This part backs the root of a robot's outer arm link, where the link is fixed to its elbow shaft. Heights run from the top of the bearing housing below.

- Shaft: 6.345 mm, passing through. Above the link it has a head with three tapped M3 holes at 8 mm radius, 120 degrees apart.
- The link is 6 mm thick here and its underside lies at height 6. From 28.5 mm radius outward it is deeper and reaches down to height 1. It carries up to 3.5 N m about the shaft, and the weight of wrist and blade 100 mm out.
- Below, the bearing's inner ring turns with the shaft and ends at height 0, 9.3 mm outside. The housing round it swings separately and must not be touched.
- At the same height a boss of 11 mm radius stands with its centre 48 mm away. A cable clamp, fixed to the housing and swinging with it, stands there too; its nearest corner is 29.4 mm from the shaft's axis.
- The link is clamped from below; access is from that side only, before the housing goes on.
- It works in vacuum. 300 are needed yearly.

The link is thin where the shaft's head sits on it, so it needs a broad backing. A disc of 56 mm, 5 mm thick, supports it out to 28 mm radius and still stays 9 mm from the neighbouring boss. It can't be larger: its rim passes the cable clamp by 1.4 mm, and the deeper part of the link by 0.5 mm.

Below the disc a shoulder of 8.4 mm, 1 mm high, rests on the inner ring alone. It holds the disc 1 mm clear of the swinging housing. Disc and shoulder together fill the 6 mm.

Three M3 screws go up through disc and link into the shaft's head, so one set clamps all three. Their heads are sunk 3.2 mm from below, because nothing may stand into that 1 mm gap; 1.8 mm of disc remains under them.

Loads are light, so 6061 does. The disc is turned, and its face toward the link cut and its 6.37 mm bore reamed in the same chucking, so that it sits square to the shaft. The shoulder's side and the counterbores follow.

The model, in build123d:

```python
"""Elbow disc."""

from collections import namedtuple
from math import cos, radians, sin, tan
from build123d import *

def polar(r, angle, about=(0, 0)):
    return (about[0] + r * cos(radians(angle)), about[1] + r * sin(radians(angle)))


def circle_of(r, count, first=0):
    return [polar(r, first + k * 360 / count) for k in range(count)]


Turned = namedtuple("Turned", "start outside inside grooves edge leads", defaults=((), (), 0.3, ()))
CLEAR = {2.5: 2.9, 3: 3.4, 4: 4.5, 5: 5.5}
COUNTERBORE = {3: (6, 3.2), 4: (7.5, 4.2)}
SHIM_T = 1
PIVOT_BEARING = (6.35, 15.875, 4.98, 9.3, 13)  # FR4
PIN_D = PIVOT_BEARING[0]
SHOULDER_D = 8.4  # bears on the inner ring alone
HEAD_H = 23.5
PILOT_DEPTH = 2
HOUSING_T = 12
DRIVING_H = HEAD_H - PILOT_DEPTH
ELBOW_H = DRIVING_H + HOUSING_T + SHIM_T
DISC_H, DISC_D, DISC_T = ELBOW_H + HOUSING_T + SHIM_T, 56, 5
OUTER_H = DISC_H + DISC_T
CAP_SCREWS = circle_of(8, 3)
ELBOW_DISC = Turned(DISC_H - SHIM_T, [(SHOULDER_D, DISC_H), (DISC_D, OUTER_H)], [(PIN_D + 0.02, OUTER_H)])
HEAD = (Align.CENTER, Align.CENTER, Align.MAX)


def under(z, points=((0, 0),)):
    """Places on a face that looks down."""
    return [Pos(*p, z) * Rot(180, 0, 0) for p in points]


def half_section(blank):
    """Corners (radius, z) of a turned blank's outside and inside, both from its start to its end, with the edges broken."""
    sides = []
    for steps, way in ((blank.outside, 1), (blank.inside, -1)):
        points, z = [], blank.start
        for k, (d, end) in enumerate(steps):
            for place, other, along in ((z, k - 1, 1), (end, k + 1, -1)):
                rise = way * (d - steps[other][0]) / 2 if 0 <= other < len(steps) else 1
                c = blank.edge * (rise > blank.edge + 0.25 and end - z > 0.9)
                lead = sum(up + way * (d - across) / 2 for across, where, up in blank.leads if where == place and abs(d - across) < 0.5)
                c, long = (lead, lead / tan(radians(20))) if lead else (c, c)
                corner = [(d / 2 - way * c, place - blank.start), (d / 2, place - blank.start + along * long)]
                points += corner[::along] if c else corner[:1]
            z = end
        sides.append(points)
    return sides[0], sides[1] or [(0, 0), (0, sides[0][-1][1])]


def diameter_at(blank, z, inside=False):
    return next(d for d, end in (blank.inside if inside else blank.outside) if z < end)


def is_inner(blank, groove):
    d, z, _ = groove
    return bool(blank.inside) and abs(d - diameter_at(blank, z, True)) < abs(d - diameter_at(blank, z))


def turn(blank):
    outside, inside = half_section(blank)
    with BuildSketch(Plane.XZ) as section:
        Polygon(*outside, *inside[::-1], align=None)
        for groove in blank.grooves:
            d, z, w = groove
            with Locations((d / 2, z - blank.start)):
                Rectangle(d / 4, w, align=(Align.MAX if is_inner(blank, groove) else Align.MIN, Align.MIN), mode=Mode.SUBTRACT)
    revolve(section.sketch, Axis.Z)


def drill(places, d, depth):
    with Locations(*places):
        Cylinder(d / 2, depth, align=HEAD, mode=Mode.SUBTRACT)


def counterbore(places, d, depth):
    drill(places, CLEAR[d], depth)
    drill(places, *COUNTERBORE[d])


with BuildPart() as part:
    turn(ELBOW_DISC)
    counterbore(under(SHIM_T, CAP_SCREWS), 3, DISC_T)

result = part.part
```
